Hoses of FEP, 4 mm inside and 6 outside, are pushed over the barbs of a filling machine's pumps, and a nut has to hold each one there against 2 bar and the tug of its own loop; a machine has eight, so 1,200 are needed a year. The nut slides on over the hose and screws home on a flat shoulder, the end of the barb's 12 mm hexagon and the datum: from there an M10 x 1 male thread ends 7 mm out, and the barb's 5 mm crest, on which the hose swells to 6.7 mm with a wall of 0.85, lies 12 mm out. Reagents, oils and serums may wet it, it is undone for cleaning, and turning it must not cut or twist the hose.

The nut should squeeze the hose only at the crest, and by a set amount, however hard it is tightened. Since it lands on the shoulder, the throat's depth from that face decides where it pinches, and the throat's bore by how much.

A smooth 6.4 mm throat lies over the crest. It leaves (6.4 - 5) / 2 = 0.7 mm for a wall of 0.85, so the hose is pinched by 18%. The free hose, 6 mm, still slides through.

The M10 x 1 thread is 8 mm deep. Its crests, at 9 mm, stay more than 1 mm clear of the swollen hose and can't cut it. A cone between thread and throat gathers the hose in, and the outer end is chamfered. The cone is steep, 43° to the axis, and a sharp edge between it and the throat would turn on the hose as it squeezes it, and could cut it. So that edge has a smooth radius of 0.5 mm. The radius takes only the first 0.2 mm of the throat, which has its full 6.4 mm bore from 0.8 mm before the crest, so the pinch stays at 18%.

It is 316, against the same liquids as the pump. The barb is 316 too, and two such threads can gall and seize, so they get a smear of PTFE grease each time the nut goes on. I start from 12 mm hexagon bar, sawn a little over length, so the spanner flats need no milling; then it is faced to 14 mm, bored and tapped.

CAD program (CadQuery, mm):

```python
"""Hose nut. Its thread clears the swollen hose by 1.1 a side; home on the barb's hexagon, its smooth throat pinches the hose's wall by 18% on the crest."""

import math

import cadquery as cq

LEAD_IN = 0.5
FINE_10 = (10, 1)
HOSE_NUT = (12, 14)
HOSE_NUT_THREAD = 8
HOSE_NUT_CONE = (9.6, 11)
HOSE_NUT_THROAT = 6.4
HOSE_NUT_ROUND = 0.5  # between cone and throat, where the nut turns on the hose


def turned(*profile):
    """Revolves (diameter, z) corners about z."""
    return (
        cq.Workplane("XZ")
        .polyline([(diameter / 2, z) for diameter, z in profile])
        .close()
        .revolve(360, (0, 0, 0), (0, 1, 0))
    )


def hexagon(flats, z0, z1):
    return (
        cq.Workplane("XY", origin=(0, 0, z0))
        .polygon(6, flats / math.cos(math.pi / 6))
        .extrude(z1 - z0)
    )


(flats, length), (d, pitch), throat = HOSE_NUT, FINE_10, HOSE_NUT_THROAT
bore = turned(
    (0, 0),
    (d, 0),
    (d, HOSE_NUT_THREAD),
    (d - pitch, HOSE_NUT_THREAD),
    (d - pitch, HOSE_NUT_CONE[0]),
    (throat, HOSE_NUT_CONE[1]),
    (throat, length - LEAD_IN),
    (throat + 2 * LEAD_IN, length),
    (0, length),
)
nut = (
    hexagon(flats, 0, length)
    .cut(bore)
    .edges(cq.selectors.NearestToPointSelector((0, 0, HOSE_NUT_CONE[1])))
    .fillet(HOSE_NUT_ROUND)
)

result = nut
```
